We need the link from a robot's wrist to its claw. The datum is the wrist axis on the gearbox's output face, z pointing away from it and x along the claw.

- Output: 13 mm pilot, six M4 on 21 mm, the first on the x axis, three 3 mm dowels on the same circle at 30, 150 and 270°; peak 60 N m.
- Claw barrel: 49 mm across, parallel to x through y = −44, z = 28.5. Hold it between x = 56 and 92 only; a cable leaves before that and bearings follow. Its roll drive twists it with 15 N m, and it must come out for service.
- Camera plate: on a face at z = 38.5, two M4 at x = 67 and 81, y = −80.5.
- Stop: a fixed land, 23 to 35.5 from the axis, rises 3.5 above your mounting face. Its ends fit edges from (−2, −19) to (60, −26) and from (6, 18) to (60, 0).

60 a year.

A removable barrel that must not turn asks for a slit collar. I mill collar and mounting plate from one 6061-T6 billet, so that no joint lies between wrist and claw.

The plate is 10 mm thick, with a 19 mm radius round the output's screws and dowels. Its two edges follow the stop's lines exactly, so they meet the land flat.

The collar runs from x = 60 to 88, clear of cable and bearings. Its outer radius is 28.5 mm, the barrel's own height above the face, so its side ends level with the plate's underside. The bore is 49.1 mm, which leaves a wall of about 4 mm that closes easily. A 2 mm slit opens it on the −y side, away from the wrist axis, through a lug with two M4 screws. These also hold the camera plate, so it needs no screws of its own. At 3 kN each they hold roughly 0.15 × 2 × 6,000 × 0.0245 = 44 N m, against 15.

The part in build123d (millimetres):

```python
"""Claw root."""

import math
from types import SimpleNamespace as Sizes
from build123d import *

CLEAR = {2: 2.4, 2.5: 2.9, 3: 3.4, 4: 4.5, 5: 5.5, 6: 6.6}  # ISO 273, medium
BEARINGS = {"6002": (15, 32, 9), "6004": (20, 42, 12), "6800": (10, 19, 5), "6806": (30, 42, 7), "6810": (50, 65, 7),
            "6901": (12, 24, 6), "7000": (10, 26, 8), "7003": (17, 35, 10)}  # ISO 15: bore, outside, width
LEAD_IN = 0.5  # chamfer at bores and shaft ends
SPIGOT_PLAY = 0.1  # a spigot or hexagon is so much under its socket
SOCKET_CUT = 0.5  # bored out of the wall in each flange of the upper arm
PUSH_PULL_SOCKET = (9, 10)  # size 1: across, deep
M8_SOCKET = (8, 7)  # IEC 61076-2-104: across, deep
FOREARM_Y = 52
CLAW_RISE = 44
LARGE = Sizes(name="Joint", box="Joint", way=1, module=2.5, teeth=31, centres=52, face=24, recess=(48, 5), hexagon=(30, -4, 8),
              nut=(25, 1.5, 38, 7), nut_slot=5, bore=14, floor=-15, out_z=17, tail="6004", out="6810", seal=(50, 58, 4), cord=2,
              r=53, mouth=53, half=23, room=88, boss=64, back=-30, front=30, end=32, round=5, corner=35, screw=4, screw_r=48, screw_step=67.5, peg=(48.8, -123),
              pilot=24, bolt=6, pcd=37, dowel=5, thrust="7003", thread=18, journal=30, neck=20.1, stub=16, tang=(6, 10),
              tube=50, wall=3, tube_wall=3 + SOCKET_CUT, seam=30, bevel=2.5, flange_t=12, flange_screw=5, flange_screws=(26, 18),
              motor=(42, 48, 62), motor_cap=(32, 24), socket=PUSH_PULL_SOCKET, motor_pilot=20, motor_pcd=26, motor_screw=3, motor_shaft=(12, 16), sensor=(44, 9), sensor_screw=3, sensor_r=26)
HEAVY = Sizes(**{**vars(LARGE), **dict(box="Shoulder", teeth=40, centres=63, r=64, mouth=64, room=109, screw_r=59, peg=None, thread=22, journal=41, neck=19.6)})
SMALL = Sizes(name="Wrist", box="Wrist", way=-1, module=1.6, teeth=30, centres=33, face=16, recess=(32, 3), hexagon=(19, -3, 4.5),
              nut=(15, 1, 25, 5), nut_slot=4, bore=8, floor=-11, out_z=10.5, tail="6901", out="6806", seal=(30, 37, 4), cord=1.5,
              r=36, mouth=40, half=17, room=57, boss=46, back=-21, front=22, end=23.5, round=4, corner=22, screw=3, screw_r=32, screw_step=64, peg=None,
              pilot=13, bolt=4, pcd=21, dowel=3, thrust="7000", thread=12, journal=20, neck=13.9, stub=9.5, tang=(3, 7),
              tube=36, wall=2, tube_wall=2, seam=24, bevel=1, flange_t=10, flange_screw=4, flange_screws=(20, 13),
              motor=(28, 36, 48), motor_cap=(22, 24), socket=M8_SOCKET, motor_pilot=13, motor_pcd=18, motor_screw=2.5, motor_shaft=(6, 14), sensor=(30, 7), sensor_screw=2.5, sensor_r=18.5)
PLUG_FLANGE = 3
PLUG_PILOT = 2
SOCKET_IN = 9
for g in (LARGE, HEAVY, SMALL):
    g.wheel_d = g.module * g.teeth
    g.wheel_out = g.wheel_d + 2.8 * g.module
    g.worm_d = 2 * g.centres - g.wheel_d
    g.worm_tip, g.worm_root = round(g.worm_d + 2 * g.module, 1), g.neck + 0.1
    g.lead = math.pi * g.module
    g.backlash = 0.08 * g.module
    g.flange_half = g.flange_screws[0] + g.round
    g.spigot_d = g.tube - 2 * g.wall - SPIGOT_PLAY
    g.tube_z = g.mouth + PLUG_FLANGE  # along the worm
    g.motor_z = g.tube_z + PLUG_PILOT
    g.socket_z = g.motor_z + sum(g.motor[1:]) + g.motor_cap[1] - SOCKET_IN
    g.shim_z = g.journal + BEARINGS[g.thrust][2]
    g.worm_end = g.motor_z - g.motor_shaft[1] + g.tang[1] - 1
    g.hub_z = g.recess[1] - g.face / 2  # where the nut clamps the wheel
    g.collar = BEARINGS[g.out][0] + 3  # it centres the wheel
    g.tail_end = g.back - g.sensor[1] - 1
CLAW_ROOT = Sizes(r=19, t=10, bore=49.1, heel=26, ring=(60, 88), lug=14, lug_w=20, slit=2, screws=(67, 81))
TOP, BOTTOM = (Align.CENTER, Align.CENTER, Align.MAX), (Align.CENTER, Align.CENTER, Align.MIN)


def polar(r, angle):
    return r * math.cos(math.radians(angle)), r * math.sin(math.radians(angle))


def frame(origin, z, x=None):
    return Plane(origin=origin, x_dir=x, z_dir=z).location


def circle_of(pcd, count, z=0, start=0):
    return [Pos(*polar(pcd / 2, start + 360 * k / count), z) for k in range(count)]


def spots(points, z=0):
    return [Pos(x, y, z) for x, y in points]


def outline(points, plane=Plane.XY):
    """A polygon; a third number rounds that corner."""
    with BuildSketch(plane) as sketch:
        area = sum(p[0] * q[1] - q[0] * p[1] for p, q in zip(points, points[1:] + points[:1]))
        Polygon(*[p[:2] for p in (points if area > 0 else points[::-1])], align=None)
        for p in points:
            if len(p) == 3 and p[2]:
                fillet(sketch.vertices().sort_by_distance((p[0], p[1], 0))[0], p[2])
    return sketch.sketch


def panel(x, y, r=0, plane=Plane.XY):
    """A rectangle between two x and two y."""
    return outline([(x[0], y[0], r), (x[1], y[0], r), (x[1], y[1], r), (x[0], y[1], r)], plane)


def drill(places, d, depth, lead_in=0):
    """Holes that go down from each place."""
    with Locations(*places):
        Cylinder(d / 2, depth, align=TOP, mode=Mode.SUBTRACT)
        if lead_in:
            Cone(d / 2, d / 2 + lead_in, lead_in, align=TOP, mode=Mode.SUBTRACT)


def nearest(shapes, *points):
    return [shapes.sort_by_distance(Vector(*p))[0] for p in points]


def dowel_places(g, z):
    return circle_of(g.pcd, 3, z, 30)


def claw_root_flanks(turn=0):
    """The two edges of the claw root's arm, each from the hub outward."""
    c = CLAW_ROOT
    return [[tuple(Vector(*p).rotate(Axis.Z, turn))[:2] for p in flank] for flank in ((polar(c.r, -96), (c.ring[0], -c.heel)), (polar(c.r, 72), (c.ring[0], 0)))]


def output_face(g, t):
    """Pilot, cable way, bolt holes and dowel holes of what sits on a gearbox's shaft at z = 0."""
    drill([Rot(180, 0, 0)], g.pilot, t, LEAD_IN)
    drill([Pos(0, 0, t)], g.pilot, t, LEAD_IN)
    drill(circle_of(g.pcd, 6, t), CLEAR[g.bolt], t)
    drill(dowel_places(g, t), g.dowel + 0.1, t)


CLAW_AXIS = frame((0, -CLAW_RISE, FOREARM_Y - SMALL.end), (1, 0, 0), (0, -1, 0))
RING_R = CLAW_AXIS.position.Z
RING_SCREWS = [(x, -CLAW_RISE - RING_R - CLAW_ROOT.lug / 2 - 1) for x in CLAW_ROOT.screws]

c, top = CLAW_ROOT, -CLAW_RISE - RING_R - CLAW_ROOT.lug
end, lug_z, (heel, back) = Plane.YZ.offset(c.ring[0]), RING_R + CLAW_ROOT.lug_w / 2, claw_root_flanks()
with BuildPart() as root:
    Cylinder(c.r, c.t, align=BOTTOM)
    extrude(outline([*heel, *back[::-1]]), c.t)
    with BuildSketch(end) as collar:
        with Locations((-CLAW_RISE, RING_R)):
            Circle(RING_R)
            Rectangle(RING_R + c.lug, c.lug_w, align=(Align.MAX, Align.CENTER))
        Polygon((-CLAW_RISE, 0), (0, 0), (0, c.t), (polar(RING_R, 31)[0] - CLAW_RISE, polar(RING_R, 31)[1] + RING_R), align=None)
        fillet(nearest(collar.vertices(), (top + c.lug, lug_z), (top + c.lug, lug_z - c.lug_w)), 5.5)
    extrude(amount=c.ring[1] - c.ring[0])
    drill([CLAW_AXIS * Pos(0, 0, c.ring[1])], c.bore, c.ring[1] - c.ring[0], LEAD_IN)
    extrude(panel((top, -CLAW_RISE), (RING_R - c.slit / 2, RING_R + c.slit / 2), 0, end), c.ring[1] - c.ring[0], mode=Mode.SUBTRACT)
    drill(spots(RING_SCREWS, lug_z), CLEAR[4], c.lug_w / 2)
    drill(spots(RING_SCREWS, lug_z), 4, c.lug_w)
    output_face(SMALL, c.t)

result = root.part
```
